Where a 5.6 mm encoder cable leaves a motor's rear cover, it needs a bush that keeps dust out and guards the jacket from the metal edge. Take the cable's centre at the cover's outer skin as datum. The wall is 1.5 mm thick and has a slot 7.2 mm wide, whose closed end lies 3.6 mm below the centre. A plastic slide 9 mm wide closes the slot from 3.6 mm above it. Inside the cover, a tie on the cable pushes against the bush when someone pulls with 30 N. The place reaches about 100 °C. Plan for 20,000 a year.

The bush has to grip the cable, fill the slot and stay put under a pull. A neck 7.6 mm square fills the 7.2 mm slot with 0.2 mm of squeeze a side. The 5.2 mm bore grips the 5.6 mm jacket.

Behind the wall a lip 11 mm wide and 1.5 mm thick overlaps the slot by 1.9 mm on each side. The tie bears on it, so the 30 N goes into the cover and not into the plug. In front, a flange 9.4 mm wide covers the slot's edges and reaches 0.7 mm below its closed end.

Outside, a 7.6 mm block runs into a thinner neck with three ribs, 9.7 mm from the skin in all. This sleeve lets the cable bend over rubber and not over the cover's edge.

HNBR stands 140 °C, which leaves a reserve over 100. It is pressed in a mould, with a pin for the bore.

The part in FreeCAD (millimetres):

```python
"""Cable bush. x = 0 is the cover's skin; the cable runs along x."""

import math
import FreeCAD as App
import Part
from FreeCAD import Vector

COVER_L = 33
COVER_DRAFT = 0.5
COVER_WALL = 1.2
ROOM_DRAFT = 1.2
Z_BUSH = 5.6
COVER_SLOT = 7.2
SLIDE_W = 9
CABLE_D, BUSH_BLOCK, BUSH_BLOCK_L, BUSH_NECK_D, BUSH_RIB_D, BUSH_RIB_W, BUSH_RIB_PITCH = 5.6, 7.6, 4.6, 7, 8, 1, 1.7
SQUEEZE, WIRE_GRIP = 0.2, 0.2  # on each side, the neck is drawn this much over the slot, and the bore this much under the cable
BUSH_LIP_W, BUSH_LIP_T = 11, 1.5  # behind the cover's wall


def lean(length, draft):
    return length * math.tan(math.radians(draft))


def cover_wall(z):
    return COVER_WALL + lean(COVER_L - z, ROOM_DRAFT) - lean(COVER_L - z, COVER_DRAFT)


def block(x0, x1, width, height, z=0, radius=0):
    """A box from x0 to x1, centred on y = 0 and z, with its edges along x rounded."""
    box = Part.makeBox(x1 - x0, width, height, Vector(x0, -width / 2, z - height / 2))
    if radius:
        box = box.makeFillet(radius, [e for e in box.Edges if e.BoundBox.XLength > 0.1])
    return box


BUSH_BORE = CABLE_D - 2 * WIRE_GRIP

wall = cover_wall(Z_BUSH)
flange = block(0, 1.2, SLIDE_W + 0.4, COVER_SLOT + 0.7, -0.35, 0.8)
neck = block(-wall, 0, COVER_SLOT + 2 * SQUEEZE, COVER_SLOT + 2 * SQUEEZE)
lip = block(-wall - BUSH_LIP_T, -wall, BUSH_LIP_W, COVER_SLOT)
body = block(1.2, BUSH_BLOCK_L, BUSH_BLOCK, BUSH_BLOCK, 0, 0.8)

# half section of the ribbed tail, turned about x
r_neck = BUSH_NECK_D / 2 + 0.1
r_rib = BUSH_RIB_D / 2
round_r = 0.4
d = round_r * math.sqrt(0.5)
start = Vector(BUSH_BLOCK_L, 0, 0)
last = Vector(BUSH_BLOCK_L, r_neck, 0)
edges = [Part.makeLine(start, last)]
for k in (1, 2, 3):
    x1 = BUSH_BLOCK_L + k * BUSH_RIB_PITCH
    x0 = x1 - BUSH_RIB_W
    yc = r_rib - round_r
    a = Vector(x0, r_neck, 0)
    b = Vector(x0 + round_r, r_rib, 0)
    c = Vector(x1 - round_r, r_rib, 0)
    e = Vector(x1, r_neck, 0)
    edges += [
        Part.makeLine(last, a),
        Part.Arc(a, Vector(x0 + round_r - d, yc + d, 0), b).toShape(),
        Part.makeLine(b, c),
        Part.Arc(c, Vector(x1 - round_r + d, yc + d, 0), e).toShape(),
    ]
    last = e
end = Vector(last.x, 0, 0)
edges += [Part.makeLine(last, end), Part.makeLine(end, start)]
tail = Part.Face(Part.Wire(edges)).revolve(Vector(0, 0, 0), Vector(1, 0, 0), 360)

bush = flange.multiFuse([neck, lip, body, tail])
bore = Part.makeCylinder(BUSH_BORE / 2, 20, Vector(-5, 0, 0), Vector(1, 0, 0))

result = bush.cut(bore).removeSplitter()
Part.show(result)
```
